A tilting machine table hangs on two steel trunnions, and each turns in a cast-iron pedestal through the bearing to be designed here. Measured from the pedestal's inner face, the pedestal has a 92 mm bore that is clear for 28 mm, the 79.94 mm journal runs right through it, and the trunnion's 130 mm collar faces the pedestal 3 mm in front, where side thrust must be taken; oil arrives from a hole in the pedestal 13 mm deep in the bore. The bearing carries about 3 kN while the table is tilted slowly by hand and up to 24 kN at rest when a clamp presses the shaft sideways, gets oil once a week, works near coolant, and is needed 60 times a year.

Slow hand movement with weekly oil suits a plain bearing, and tin bronze runs well on a steel journal. Over 80 mm of diameter and about 29 mm of bearing length, 24 kN makes roughly 10 MPa, and that only at rest. I turn it in one piece with a 3 mm flange, 120 mm across, which fills the space to the trunnion's collar and takes the side thrust, so no separate washer is needed.

The outside is 92.08 mm for a press fit in the 92 mm bore. Pressing closes the inside by about 0.07 mm, as the thick pedestal hardly gives, so I bore it to 80.03 mm; of the 0.09 mm of play before pressing, about 0.02 mm should remain, which is still enough for slow turning by hand. A 1 mm chamfer at the plain end leads it into the pedestal. One 6 mm hole through the wall, 13 mm from the flange's seat, lets the oil reach the journal and has to be lined up with the feed when the bush is pressed in.

The part in CadQuery (millimetres):

```python
"""Trunnion bush. Z runs along the journal into the pedestal, whose inner face is at Z = 262; Z = 0 is the middle of the table."""

import cadquery as cq

PRESS = 0.08
CLOSE = 0.03  # more in the bore of a bush, which closes as it is pressed in
INNER_X = 262
COLLAR_X = 259
JOURNAL_D = 80
BEARING_D = 92
WALL_X = 290
BUSH_OILER_X = 275

INNER_EDGE = cq.selectors.RadiusNthSelector(0)
OUTER_EDGE = cq.selectors.RadiusNthSelector(-1)

collar = (
    cq.Workplane("XY", origin=(0, 0, COLLAR_X))
    .circle(120 / 2)
    .circle((JOURNAL_D + CLOSE) / 2)
    .extrude(INNER_X - COLLAR_X)
)
sleeve = (
    cq.Workplane("XY", origin=(0, 0, COLLAR_X))
    .circle((BEARING_D + PRESS) / 2)
    .circle((JOURNAL_D + CLOSE) / 2)
    .extrude(WALL_X - COLLAR_X)
)
oiler = (
    cq.Workplane("XZ", origin=(0, BEARING_D / 2 + 1, BUSH_OILER_X))
    .circle(6 / 2)
    .extrude(8 + 1)
)

bush = (
    collar.union(sleeve)
    .faces("<Z").edges(INNER_EDGE).chamfer(1)
    .faces("<Z").edges(OUTER_EDGE).chamfer(0.5)
    .faces(">Z").edges(OUTER_EDGE).chamfer(1)
    .faces(">Z").edges(INNER_EDGE).chamfer(0.5)
    .cut(oiler)
)

result = bush
```
